Here is a small part from a motor brake: the plate between a wave spring and a friction lining. It has to turn with the shaft while the lining may stand still.

Take the lining's upper face as z = 0. The lining is 30.5 mm inside and 42 mm outside. The spring sits on top, 30.4 to 40 mm in diameter, and pushes with 135 N at a few crests. The shaft is 30 mm across with two flats 27.2 mm apart. The plate must slide along it as the spring is set and as the lining wears. Height available: 1.5 mm.

In a slip it passes on 0.85 N m at up to 3,030 rpm, dry. 12,000 a year are needed.

A wave spring touches only at its crests, while the lining wants even pressure. A flat steel disc between them spreads the load. At 42 mm across it covers the whole lining, where 135 N over about 655 mm² is 0.2 MPa.

Its bore follows the shaft: 30.2 mm round with two flats 27.4 mm apart. The 0.1 mm of play a side lets it slide down as the lining wears, and the flats carry the torque without a separate key.

I chose a thickness of 1 mm, which leaves room in the height given. With so thin an edge, the corners of the shaft's flats bear on very little metal. The disc is therefore C45 and hardened, so that neither the flats nor the spring's crests dent it.

Outline and bore are blanked from sheet, which makes the flats at no extra cost. A turned washer would need them broached.

The part in build123d (millimetres):

```python
"""Large friction washer."""

from types import SimpleNamespace as Sizes
from build123d import *

LEAD_IN = 0.4
LARGE = Sizes(
    name="Large", r=58, end=63.5, face=70, port=61.3,  # housing radius; its mouth, the output face and the port's end
    rim=36.5, slope=23, blend=(3, 1.5, 26),  # lid plane; blend radius below, above and beside the port
    lid_top=65, lid_tilt=7, crown=420, lid_taper=1.5,
    lid_screw_r=51, pillars={45: 45, 135: 35, 225: 35, 315: 45},  # angle: length of the lid's standoff
    wall=3, web=4, ledge=7, ledge_r=47.5, deck=11, plate=15.5, window=(8, 20),
    gear="25, 101 to 1, 140 N m mean load, 204 N m repeated peak, 369 momentary", gear_r=55, gear_seat=-26, gear_flange=18, gear_face=-60,
    ring_r=42.5, teeth_r=32, cam_w=10, roller=3.5, bolt=4, bolts=12, gear_bolt_r=51, out_bolt_r=38,
    gear_screw=25, out_screw=14, out_grip=5.5, gear_grams=(400, 150, 40, 520, 130),
    hat_r=45.5, hat_seal=(93, 1), ring_seal=(67, 1),  # O-rings in the gear's two bolted faces: bore, cord
    motor="80 x 18, bore 40, 48 V, 1.6 N m at 10 A rms, 4 N m peak, 3,100 rpm", motor_grams=(220, 200, 210),
    stator_r=40, air_r=29, rotor_bore_r=20, stack=18, stack_z=-15.5, winding=5,
    shaft_r=15, bearing_r=21, bearing_w=7, seal_r=20, seal_w=5, hub_r=24.5, shaft_bore_r=11.75,
    nose_seal=(17, 4), tube_r=11, passage_r=9.5, tube_seat=-75, tube_grip=0.035, clip=(13.3, 1.5, 3.2), washer_r=21, encoder_r=22, pin_r=30.5,
    board_r=47, post_r=41, posts=(16, 140, 272, 203), brake_at=240, leads_at=112, slit_at=45, way_down=45.5, way=(40, 14), bus_r=2.6,
    plugs={"J1": (36, 327), "J2": (27, 10), "J3": (26.5, 70), "J4": (28, 209),  # power at port and tube, motor, brake
           "J5": (29, 299), "J6": (27, 345), "J7": (27, 35)},  # fused outlet to the wrist, data at port and tube
    brake_slip=1.7,  # N m at the rotor, set with the nut to within 5%: 172 at the joint, where weight and payload ask 118
    preload=125,  # N on the rear bearing: keeps the rotor on its front shoulder against the gear's thrust
    rated=120, peak=150,  # the motor through a gear of 75%; the controller's limit
)
SMALL = Sizes(
    name="Small", r=38, end=46, face=47, port=45,
    rim=27, slope=22, blend=(5, 2.5, 18),
    lid_top=58, lid_tilt=5, crown=200, lid_taper=3,
    lid_screw_r=30.5, pillars={60: 40, 180: 35, 300: 40},
    wall=2.4, web=3, ledge=5.5, ledge_r=29.5, deck=5, plate=8.5, window=(7, 15),
    gear="14, 101 to 1, 14 N m mean load, 36 N m repeated peak, 70 momentary", gear_r=35, gear_seat=-18.5, gear_flange=14.5, gear_face=-42,
    ring_r=25, teeth_r=18, cam_w=7, roller=2.5, bolt=3, bolts=8, gear_bolt_r=31.8, out_bolt_r=21.7,
    gear_screw=20, out_screw=10, out_grip=5, gear_grams=(160, 50, 15, 150, 30),
    hat_r=27, hat_seal=(56, 1), ring_seal=(37.5, 0.6),
    motor="50 x 8, bore 26, 48 V, 0.25 N m at 2 A rms, 0.7 N m peak, 3,300 rpm", motor_grams=(42, 48, 32),
    stator_r=25, air_r=17.5, rotor_bore_r=13, stack=8, stack_z=-10.5, winding=4,
    shaft_r=10, bearing_r=13.5, bearing_w=4, seal_r=13, seal_w=4, hub_r=16.2, shaft_bore_r=7,
    nose_seal=(11, 3), tube_r=6.5, passage_r=5.5, tube_seat=-52, tube_grip=0.027, clip=(8.5, 1.2, 2.4), washer_r=14, encoder_r=15, pin_r=23,
    board_r=33.5, post_r=28.5, posts=(22, 140, 262), brake_at=220, leads_at=104, slit_at=85, way_down=31, way=(23.5, 12), bus_r=2,
    plugs={"J1": (21.5, 329), "J2": (21.5, 52), "J3": (21, 104), "J4": (21, 176), "J5": (20.2, 282)},  # port, tube, motor, brake, fused outlet to the tool
    brake_slip=0.25,  # 25 N m at the joint, where weight and payload ask 11
    preload=45,
    rated=14, peak=28,  # the gear's mean load; the controller's limit
)
BARREL_WALL = 3  # round the stator
PRELOAD_GAP, PLATE_LIP = 1, 1.5  # wave spring and lip over the rear bearing
STAR_LIFT = 3.3
STAR_T = 1.2
LINING_T, LINING_FRICTION = 0.5, 0.35
WASHER_T = 1
BRAKE_SPRING = 1.5
KEY_PLAY = 0.1
OLDHAM = Sizes(sleeve=1.2, float=0.15, slider=2, flange=1.5, reach=4.5, tongue=3, depth=1)  # coupling in the wave generator
BRIDGE = Sizes(lift=10, w=6, t=2, pad_r=4)  # holds the bus on the axis, clear of the turning tube
POST_H = 15.5
BOARD_T = 1.6
READER = (4, 4, 1.2)  # encoder chip
READ_GAP, ENCODER_H = 0.8, 3
SLIDE_T = 1.5
SLIDE_CORD, SLIDE_CORD_GAP = 1.5, 1.3  # O-ring behind the slide ring, free and squeezed
for j in (LARGE, SMALL):  # heights that follow from the stack
    j.floor = j.gear_seat + j.web
    j.front_bearing = j.floor - j.bearing_w
    j.hub_end = j.front_bearing - 1 - j.seal_w - LEAD_IN
    j.rear_bearing = j.plate - PLATE_LIP - PRELOAD_GAP - j.bearing_w
    j.cam_z = j.gear_face + 3
    j.cam_top = j.cam_z + j.cam_w + OLDHAM.slider + OLDHAM.flange
    j.seal_floor = j.gear_face - LEAD_IN - j.nose_seal[1]
    j.nose = j.seal_floor + 0.6
    j.lip_r, j.cam_r, j.nose_r = j.shaft_r - 0.5, j.shaft_r - 1, j.shaft_r - 2  # each seat passes over the next untouched
    j.cam_flat, j.brake_flat = j.shaft_r - 1.8, j.shaft_r - 1.4
    j.flats_z = j.rear_bearing + j.bearing_w - 0.3
    j.star = j.plate + STAR_LIFT
    j.washer = j.star + STAR_T + LINING_T
    j.nut = j.washer + WASHER_T + BRAKE_SPRING
    j.brake_newtons = round(1000 * j.brake_slip / (LINING_FRICTION * (j.shaft_r + j.washer_r)))
    j.board = j.plate + POST_H
    j.motor_ring = j.board - READER[2] - READ_GAP - ENCODER_H
    j.shaft_end = j.motor_ring + ENCODER_H
    j.out_ring = j.board + BOARD_T + READER[2] + READ_GAP
    j.bridge = j.board + BOARD_T + BRIDGE.lift
    j.track_r = j.encoder_r - 3.5
    j.plate_r = j.stator_r + BARREL_WALL
    j.web_r = j.seal_r - 1
    j.slide_groove_r = j.gear_r - SLIDE_T - SLIDE_CORD_GAP
    j.slide_seal = (2 * j.slide_groove_r - SLIDE_CORD + SLIDE_CORD_GAP, SLIDE_CORD)
UP = (Align.CENTER, Align.CENTER, Align.MIN)


def flatted(r, flat):
    with BuildSketch() as bore:
        Circle(r)
        Rectangle(3 * r, 2 * flat, mode=Mode.INTERSECT)
    return bore.sketch


def keyed_bore(j):
    return flatted(j.shaft_r + KEY_PLAY, j.brake_flat + KEY_PLAY)


j = LARGE

with BuildPart() as washer:
    Cylinder(j.washer_r, WASHER_T, align=UP)
    extrude(keyed_bore(j), WASHER_T, mode=Mode.SUBTRACT)

result = washer.part
```
